A robotic hand's palm needs a cover over most of its back. Datum: on the wrist face, midway across it and 2 mm below its top edge (22 mm above the centre of its cable opening), x toward the fingers, y toward the thumb, z out of the back.

- Screw seats from below: (19, 24) and (22, -11) at z -20, on the palm cover; (52, 0) at z -17.7, on the frame.
- Palm cover: meets it at z -17.
- Side shell: joint line through (x, y) (5, -11.5), (22, -18.5), (37, -22), (42.5, -17.5), (46.5, -19.5), (48, -28), (66, -35). Its lip at x 49.5 to 55 must be held down.
- Knuckle arches, about 10 mm wide, at (73, 30), (71, 10), (67, -11), (59, -31); tops at z 2.8, 6.8, 6.8, 2.8.
- A status lamp at (13, 2.5) stays visible.
- The thumb leaves the palm at x 24 to 66, below z -7.
- The back stays below z 10.
- It bears the 0.83 kg hand lying on its back. 100 a year.

One hundred shells a year with a curved skin, posts and a stepped edge suit nylon powder printing, which needs no tool. The material is black PA12 with a 1.6 mm wall.

The back peaks at z 9. Under that, the wall would leave less than half a millimetre over the middle finger's arch, so the shell is notched round the arches. The notches widen outward, which bevels their edges.

Three 5 mm posts reach down to the seats. Each has a 1.75 mm pilot hole, 9 mm deep, for a tapping screw from below, so no screw shows on the back. The edge is set back 0.2 mm square to the joint line, as half of a 0.4 mm gap that hides small printing errors, and it overlaps the side shell's lip to hold it down. With both edges set back in y alone, the gap would be only 0.07 mm on the steep step from (46.5, -19.5) to (48, -28), and printed shells could foul each other there. The side shell's designer is asked to set that shell's edge back 0.2 mm square to the line too, which gives 0.4 mm all along. A notch at the wrist end shows the lamp, and the side is cut away and dished round the thumb.

The model, in FreeCAD:

```python
"""Back shell."""

import math

import FreeCAD as App
import Part
from FreeCAD import Vector

ROOTS = {  # first axis of each finger: place and splay
    "index": ((96, 31.5, -5), 4), "middle": ((93.5, 10, -1), 0), "ring": ((89.5, -12.5, -1), -4),
    "little": ((82, -34, -5), -8)}
ARCH_X = (-23.6, -22.2)
ARCH_TOP = 7.8
SHELL_WALL, SHELL_MID, SHELL_SPLIT, SEAM_GAP = 1.6, -10, -17, 0.4
SHELL_ROWS = [(9.3, -25, 27, -47.5, 6.5, 3, 3.4, 2.8, 2.2), (22, -34, 34, -48.5, 8, 2.8, 3.2, 2.8, 1.9),
              (36, -38.5, 39, -49, 8.8, 2.5, 3.1, 2.8, 1.8), (51, -42, 42.5, -48, 9, 2.55, 3.3, 2.6, 1.9),
              (67, -43.5, 44.5, -34, 8.8, 3, 3.6, 3.2, 2.9), (84, -43, 44.7, -31, 8.4, 3.1, 3.6, 4.2, 3)]  # full beside the index drive's board
SEAM = [(5, -11.5), (22, -18.5), (37, -22, 1), (42.5, -17.5, 2), (46.5, -19.5, 2), (48, -28, 1), (66, -35)]
BACK_EDGE = [(67, -55), (67, -42.5), (63, -41), (62.5, -26), (68.5, -20), (69, -5.5), (76, -3.5), (76.5, 2), (73.5, 3), (73.5, 16), (80, 18), (80.5, 23), (76, 24.5), (75, 38), (76, 43), (76, 55)]
THUMB_OPENING = ((24, 66), (10, 70), (-70, -7), 13)
DISH_AT, DISH_AXIS, DISH_R, DISH_DEPTH = (45, 35.5, -20), (-0.2, 1, 0), (13, 31), 7  # the shell is dished in round the thumb
DECK_TOP = -17.7
BACK_POSTS = [(19, 24), (22, -11)]
POST_D = 5
POST_END = -20
DECK_POST = (52, 0)


def outline(points, radius=0):
    """A polygon; a third number rounds that corner."""
    corners = []
    for before, this, after in zip(points[-1:] + points[:-1], points, points[1:] + points[:1]):
        p, r = Vector(*this[:2]), this[2] if len(this) > 2 else radius
        if not r:
            corners.append([p])
            continue
        u, v = (Vector(*before[:2]) - p).normalize(), (Vector(*after[:2]) - p).normalize()
        half = u.getAngle(v) / 2
        corners.append([p + u * (r / math.tan(half)), p + (u + v).normalize() * (r / math.sin(half) - r), p + v * (r / math.tan(half))])
    edges = []
    for this, following in zip(corners, corners[1:] + corners[:1]):
        if len(this) == 3:
            edges.append(Part.Arc(*this).toShape())
        if (following[0] - this[-1]).Length > 1e-6:
            edges.append(Part.LineSegment(this[-1], following[0]).toShape())
    return Part.Face(Part.Wire(edges))


def prism(face, z, height):
    """Extrudes a flat outline upward from z."""
    return face.translated(Vector(0, 0, z)).extrude(Vector(0, 0, height))


def bore(at, d, depth, lead):
    """A flat-bottomed hole going up, with a lead-in chamfer."""
    mouth = Part.makeCone(d / 2 + lead, d / 2, lead, at)
    return mouth.fuse(Part.makeCylinder(d / 2, depth - lead, at + Vector(0, 0, lead)))


def spline(points, start, end):
    """A cubic spline through points at parameters 0, 1, 2..., with exact end tangents."""
    first, last = points[0] + start * (1 / 3), points[-1] - end * (1 / 3)
    inner = [p * 12 for p in points[1:-1]]
    inner[0] = inner[0] - first * 3
    inner[-1] = inner[-1] - last * 3
    # tridiagonal system for the inner poles
    diagonal = [7.0] + [8.0] * (len(inner) - 2) + [7.0]
    for i in range(1, len(inner)):
        f = 2 / diagonal[i - 1]
        diagonal[i] -= 2 * f
        inner[i] = inner[i] - inner[i - 1] * f
    inner[-1] = inner[-1] * (1 / diagonal[-1])
    for i in range(len(inner) - 2, -1, -1):
        inner[i] = (inner[i] - inner[i + 1] * 2) * (1 / diagonal[i])
    curve = Part.BSplineCurve()
    curve.buildFromPolesMultsKnots(
        [points[0], first, *inner, last, points[-1]],
        [4] + [1] * (len(points) - 2) + [4],
        [float(k) for k in range(len(points))], False, 3)
    return curve.toShape()


def section(x, y0, y1, z0, z1, fullness, mid):
    """A superellipse across x. The fullness of each quarter (back +y, back -y, underside +y, underside -y) is 2 for an ellipse and more for a squarer shape."""
    y, half, edges = (y0 + y1) / 2, (y1 - y0) / 2, []
    for high, powers in ((z1 - mid, fullness[:2]), (z0 - mid, fullness[2:])):
        turns = [(k * math.pi / 400, 2 / powers[k > 200]) for k in range(401)]
        fine = [Vector(x, y + half * math.copysign(abs(math.cos(t)) ** e, math.cos(t)), mid + high * round(math.sin(t), 12) ** e) for t, e in turns]
        run = [0]
        for a, b in zip(fine, fine[1:]):
            run.append(run[-1] + (b - a).Length)
        between, i = [], 0
        for k in range(1, 12):
            s = run[-1] * k / 12
            while run[i + 1] <= s:
                i += 1
            between.append(fine[i] + (fine[i + 1] - fine[i]) * ((s - run[i]) / (run[i + 1] - run[i])))
        rise = Vector(0, 0, math.copysign(run[-1] / 12, high))
        edges.append(spline([fine[0], *between, fine[-1]], rise, rise * -1))
    return Part.Wire(edges)


def even(rows, count):
    """Rows at even steps, on curves that pass through the given ones and never overshoot them."""
    steps = [math.hypot(b[0] - a[0], max(abs(v - u) for u, v in zip(a[1:], b[1:]))) for a, b in zip(rows, rows[1:])]
    rates = [[(v - u) / h for u, v in zip(a, b)] for a, b, h in zip(rows, rows[1:], steps)]
    slopes = [rates[0], *([2 * p * q / (p + q) if p * q > 0 else 0 for p, q in zip(a, b)] for a, b in zip(rates, rates[1:])), rates[-1]]
    for i in range(count):
        s, k = i * sum(steps) / (count - 1), 0
        while k < len(steps) - 1 and s > steps[k]:
            s, k = s - steps[k], k + 1
        t, h = s / steps[k], steps[k]
        yield [(1 + 2 * t) * (1 - t) ** 2 * a + t * (1 - t) ** 2 * h * p + t * t * (3 - 2 * t) * b + t * t * (t - 1) * h * q
               for a, b, p, q in zip(rows[k], rows[k + 1], slopes[k], slopes[k + 1])]


def palm_body(wall=0):
    rows = [(x, y0 + wall, y1 - wall, z0 + wall * (1.5 if 45 < x < 75 else 1), z1 - wall, *fullness) for x, y0, y1, z0, z1, *fullness in SHELL_ROWS]
    rows[0], rows[-1] = (rows[0][0] - wall / 5, *rows[0][1:]), (rows[-1][0] + wall / 5, *rows[-1][1:])
    axis = Vector(*DISH_AXIS).normalize()
    dish = Part.makeCone(*DISH_R, DISH_DEPTH, Vector(*DISH_AT) - axis * (1.1 * wall), axis)
    sections = [section(*row[:5], row[5:], SHELL_MID) for row in even(rows, 16)]
    return Part.makeLoft(sections, True, False, False, 8).cut(dish)


def beyond(edge):
    """All that lies ahead of an edge across the palm."""
    return outline([*edge, (100, edge[-1][1]), (100, edge[0][1])], 0.8)


def thumb_opening():
    """The thumb's opening."""
    (x0, x1), (y0, y1), (z0, z1), r = THUMB_OPENING
    opening = Part.makeBox(x1 - x0, y1 - y0, z1 - z0, Vector(x0, y0, z0))
    return opening.makeFillet(r, opening.Edges)


def knuckle_notch(grow):
    """Round a knuckle's arch; it grows toward the back of the hand, which bevels its edge."""
    half = [(-10, 6.4 + grow / 2), (ARCH_X[1], 6.4 + grow / 2), (ARCH_X[0] - 0.9 - grow, 5.6, 2)]
    return outline([*((x, -y, *r) for x, y, *r in half), *half[::-1]])


def set_back(line, gap):
    """A line across the palm, moved square to itself toward the thumb's side; its corners keep their radii."""
    runs, moved = [(Vector(*b[:2]) - Vector(*a[:2])).normalize() for a, b in zip(line, line[1:])], []
    for (x, y, *r), u, v in zip(line, runs[:1] + runs, runs + runs[-1:]):
        shift = (u + v) * (gap / (1 + u.dot(v)))
        moved.append((x - shift.y, y + shift.x, *r))
    return moved


posts = [*((x, y, POST_END) for x, y in BACK_POSTS), (*DECK_POST, DECK_TOP)]

my_side = prism(outline([*set_back(SEAM, SEAM_GAP / 2), (100, SEAM[-1][1]), (100, 60), (5, 60)]), SHELL_SPLIT, 40)
part = palm_body().cut(palm_body(SHELL_WALL)).common(my_side)
part = part.cut(prism(beyond(BACK_EDGE), SHELL_SPLIT - 1, 40))

notch = Part.makeLoft(
    [knuckle_notch(grow).OuterWire.translated(Vector(0, 0, z)) for z, grow in ((2, 0), (ARCH_TOP + 0.7, 0), (ARCH_TOP + 5.7, 3))],
    True, True)
for at, splay in ROOTS.values():
    root = App.Placement(Vector(*at), App.Rotation(Vector(0, 0, 1), splay))
    part = part.cut(notch.transformed(root.toMatrix()))

part = part.cut(prism(outline([(8, -7), (16.5, -2.5, 1.5), (16.5, 5, 1.5), (8, 8.5)]), 0, 12))  # shows the status lamp
part = part.cut(thumb_opening())

post_limit = palm_body(SHELL_WALL / 2)
for foot in posts:
    foot = Vector(*foot)
    part = part.fuse(Part.makeCylinder(POST_D / 2, 50, foot).common(post_limit))
    part = part.cut(bore(foot, 1.75, 9, 0.3))

result = part.removeSplitter()
Part.show(result)
```
